Two of these turn a piston's stroke into jaw travel in an air gripper, so we need 100,000 a year, all alike. Datum is the pivot, a fixed 4.03 mm pin.

The drive pin, 3 mm, moves vertically 13 mm to one side, from 3.5 mm below the pivot to 2.4 mm above. Both levers take hold of it from opposite sides, inside a rod slot 7.2 mm wide. The jaw above has a round socket, 4 mm in diameter and 4 mm deep, opening downward 10.9 mm above the pivot. It must travel 5.5 mm sideways, from 3.2 mm on the drive pin's side of the pivot to 2.3 mm beyond.

Loads reach 114 N at the drive pin and 127 N at the socket, which put 191 N on the pivot; 180 cycles a minute, greased. The housing slot is 10.5 mm wide.

A forked arm, a ball and a hub in one small piece would take many cuts from bar. At 100,000 a year I mould it in stainless 420 powder, harden it, and grind only eye, fork and ball.

The arms stand square to each other. The ball sits 12.5 mm from the pivot, so a swing from 15° to 10.5° the other way gives the 5.5 mm. It is 3.96 mm across, with a flat crown. One fork prong is stressed most: 114 N x 1.9 mm on 1.9 x 3.2 mm gives about 115 MPa.

The fork is an open slot, 3.04 mm wide, because the pin's distance varies between 13 and 13.5 mm. It is 3.2 mm thick and lies wholly to one side of the middle. Turn a second lever round and the two forks pass each other in the rod.

Bosses widen the eye to 6.8 mm. At 191 N on the pivot that averages about 8 MPa.

The model, in build123d:

```python
"""Lever. Bell crank about Z: ball tip along +Y, fork along -X. At stock = 0 it is the finished lever; a stock above 0 is left on each ground surface: in the eye, in the fork and on the ball."""

from math import sqrt
from build123d import *

LEAD_IN = 0.3
RUNNING_PLAY = 0.04  # off the levers' tips
EYE_D = 4.06
TIP_ARM = 12.5
HUB_D, WEB_T, BOSS_D, BOSS_W = 8, 4, 6, 6.8
GUSSET_T, GUSSET_R, GUSSET_INSET = 2, 1.8, 0.4
ARM_W, WEB_END, FORK_START, FORK_END, FORK_TIP_W, FORK_R = 7, 6.8, 5.2, 15.2, 6, 0.6
FORK_GAP, FORK_ROOT, FORK_OFFSET = 3.04, 12.3, 0.2
TIP_D, TIP_CROWN, NECK_D, NECK_L, CONE_D, CONE_START = 4, 1.3, 3, 2.2, 7.7, 1


def fork_outline(stock=0):
    with BuildSketch() as fork:
        side = [(-FORK_START, ARM_W / 2), (-WEB_END, ARM_W / 2), (-FORK_END, FORK_TIP_W / 2)]
        Polygon(*side, *[(x, -y) for x, y in reversed(side)], align=None)
        with Locations((-FORK_END, 0)):
            SlotOverall(2 * (FORK_END - FORK_ROOT) + FORK_GAP, FORK_GAP - 2 * stock, mode=Mode.SUBTRACT)
        fillet(fork.vertices().group_by(Axis.X)[0], FORK_R)
    return fork.sketch


stock = 0

fork = fork_outline(stock)
ball = (TIP_D - RUNNING_PLAY) / 2 + stock
throat = (NECK_D / 2, TIP_ARM - sqrt(ball**2 - (NECK_D / 2) ** 2))
crown = (sqrt(ball**2 - TIP_CROWN**2), TIP_ARM + TIP_CROWN)
with BuildPart() as lever:
    # Conical arm with its ball, flatted to the web
    with BuildSketch():
        with BuildLine():
            Polyline(crown, (0, crown[1]), (0, CONE_START), (CONE_D / 2, CONE_START), (NECK_D / 2, TIP_ARM - NECK_L), throat)
            ThreePointArc(throat, (ball, TIP_ARM), crown)
        make_face()
    revolve(axis=Axis.Y)
    with Locations((0, 0, WEB_T), (0, 0, -WEB_T)):
        Box(HUB_D, 2 * (TIP_ARM - NECK_L), WEB_T, mode=Mode.SUBTRACT)
    # Hub, web and bosses
    with BuildSketch():
        Circle(HUB_D / 2)
        Polygon((0, HUB_D / 2), (-WEB_END, ARM_W / 2), (-WEB_END, -ARM_W / 2), (0, -HUB_D / 2), align=None)
    extrude(amount=WEB_T / 2, both=True)
    Cylinder(BOSS_D / 2, BOSS_W)
    # Gusset in the crook between the arms
    with BuildSketch() as gusset:
        Polygon((0, 0), (0, HUB_D / 2), (-WEB_END, ARM_W / 2), (-WEB_END, 0), align=None)
        Polygon((0, CONE_START), (0, TIP_ARM - NECK_L), (GUSSET_INSET - NECK_D / 2, TIP_ARM - NECK_L), (GUSSET_INSET - CONE_D / 2, CONE_START), align=None)
        fillet(gusset.vertices().sort_by_distance((-HUB_D / 2, HUB_D / 2, 0))[0], GUSSET_R)
    extrude(amount=GUSSET_T / 2, both=True)
    # The fork lies to one side, so that two levers overlap in the rod
    extrude(Plane.XY.offset(-BOSS_W / 2) * fork, BOSS_W / 2 - FORK_OFFSET, dir=(0, 0, 1))
    with Locations(*[Plane((0, 0, way * BOSS_W / 2), z_dir=(0, 0, way)) for way in (-1, 1)]):
        CounterSinkHole(EYE_D / 2 - stock, EYE_D / 2 + LEAD_IN, BOSS_W, 90)

result = lever.part
```
